Two a year: the cover for the back and top of a tilting instrument box.

The tilt axis is the datum; y runs to the back, z up. The box's two ends are 7.94 aluminium plates, 603 apart over their outer faces. Their back edges lie at y = 134.5, their top edges at z = 160.5, and the corner between these is rounded by 3. A front panel starts at y = -101, and a shelf's underside lies at z = -138.8. M3 threads sit in the top edges at y = -75, 15 and 105, and in the back edges at z = -105, 10 and 125.

Two units hang under the top on M4 screws: a camera of 0.11 kg and a supply of 0.6 kg. From mid-length their screws are at -47.5 and -17.5 (y = -60), and at 172.5 and 262.5 (y = 5).

The box tilts ±45° in a frame, and must stay within 250 of the axis. Keep it light. Drips fall on it; knocks reach 5 g.

Drips decide the shape. One sheet, bent along the top back edge, leaves no seam there for water to run in. The back is 301 high and also covers the shelf's edge; the top is 236 deep and ends in a lip behind the front panel. The bend's corner swings at √(136² + 162²) = 212, inside the 250.

The lip is 15 deep and 585 long, and is turned down between the end plates. A top that only butts against the panel lets in water that runs forward as the box tilts, along 587 of open seam. The lip stands 0.5 behind the panel, and sealant fills that gap up to the top. Over each end plate a notch, 9 wide and 4 deep, frees the end of the bend; it is filled with sealant too.

The sheet is 1.52 thick and weighs about 1.3 kg; 3 mm sheet would double that on the tilt drive. It still carries the supply. At 5 g its 30 N, taken at mid-span, give 30 × 587 / 4 = 4.4 N m. A flat top bears that at 48 MPa, but is too limp: taken the same way, it bends by 30 × 587³ / (48 × 70 000 × 69) = 26 mm. The bend stiffens its back edge, and only the lip holds the front one. The lip raises the section from 69 to 1470 mm⁴, which leaves 1.2 mm. The stress is highest at the lip's lower edge, 13.8 from the neutral line: 4400 × 13.8 / 1470 = 41 MPa, well under what 5052-H32 bears.

Twelve 3.4 holes match the end plates' threads, which makes the hood a brace for the box as well. Four 4.5 holes take the hung units.

It is cut by laser and bent twice, the lip first. The program draws its edges sharp; since hands reach in here, they are broken by 0.3 with a hand deburring tool before bending.

The part in FreeCAD (millimetres):

```python
"""Box hood. Its x is the brief's y. Its y runs along the tilt axis from mid-length, against the brief's figures: -47.5 there is 47.5 here."""

import FreeCAD as App
import Part
from FreeCAD import Vector

THIN = 1.52
SHEET = 3.04
PLATE = 4.76
SIDE_T = 7.94
CLEAR = {3: 3.4, 4: 4.5, 5: 5.5, 6: 6.6, 8: 9, 10: 11, 12: 13}
BOX_X = (-324, 279)
BOX_Y = (-104, 136)
BOX_HALF = 162
SHELF_Z = -134
BOX_EDGES = (BOX_X[0] + SIDE_T / 2, BOX_X[1] - SIDE_T / 2)
BOX_SCREWS_Y = (-75, 15, 105)
BOX_SCREWS_Z = (-105, 10, 125)
DEPTH_CAMERA_SCREWS = [(-70, -60), (-40, -60)]
LAMP_SUPPLY_SCREWS = [(150, 5), (240, 5)]
DOWN = Vector(0, 0, -1)
XN = Vector(-1, 0, 0)


def drilled(points, along, d, depth):
    return [Part.makeCylinder(d / 2, depth, Vector(*p), along) for p in points]


def round_bends(shape, corners, radius):
    """Rounds the edges along y that pass through corners, given in x and z."""
    edges = [e for e in shape.Edges
             if e.BoundBox.YLength > 1
             and any(abs(e.CenterOfMass.x - x) < 0.01 and abs(e.CenterOfMass.z - z) < 0.01 for x, z in corners)]
    return shape.makeFillet(radius, edges)


LIP_L, LIP_H = 585, 15  # turned down between the end plates
LIP_GAP = 0.5  # to the front panel, for sealant
LIP_NOTCH = 4  # frees the ends of the lip's bend, over the end plates
LIP_FRONT = BOX_Y[0] + SHEET + LIP_GAP
HOOD_PATH = [(BOX_Y[1], SHELF_Z - PLATE), (BOX_Y[1], BOX_HALF), (LIP_FRONT, BOX_HALF), (LIP_FRONT, BOX_HALF - LIP_H)]
HOOD_INSIDE = [(BOX_Y[1] - THIN, SHELF_Z - PLATE), (BOX_Y[1] - THIN, BOX_HALF - THIN),
               (LIP_FRONT + THIN, BOX_HALF - THIN), (LIP_FRONT + THIN, BOX_HALF - LIP_H)]

middle = sum(BOX_X) / 2
width = BOX_X[1] - BOX_X[0]

# bent sheet, centred on y; the inside radius of each bend is the sheet's thickness
section = HOOD_PATH + HOOD_INSIDE[::-1]
profile = Part.makePolygon([Vector(x, -width / 2, z) for x, z in section + section[:1]])
hood = Part.Face(profile).extrude(Vector(0, width, 0))
hood = round_bends(hood, HOOD_INSIDE[1:3], THIN)
hood = round_bends(hood, HOOD_PATH[1:3], 2 * THIN)

# the lip ends short of the end plates
notches = [Part.makeBox(2 * LIP_NOTCH, 20, 3 * LIP_H,
                        Vector(LIP_FRONT - LIP_NOTCH, s * (LIP_L / 2 + 10) - 10, BOX_HALF - 1.5 * LIP_H))
           for s in (-1, 1)]
hood = hood.cut(notches)

holes = drilled([(y, middle - x, BOX_HALF) for x in BOX_EDGES for y in BOX_SCREWS_Y], DOWN, CLEAR[3], THIN)
holes += drilled([(BOX_Y[1], middle - x, z) for x in BOX_EDGES for z in BOX_SCREWS_Z], XN, CLEAR[3], THIN)
holes += drilled([(y, middle - x, BOX_HALF) for x, y in DEPTH_CAMERA_SCREWS + LAMP_SUPPLY_SCREWS], DOWN, CLEAR[4], THIN)
hood = hood.cut(holes)

result = hood.removeSplitter()
Part.show(result)
```
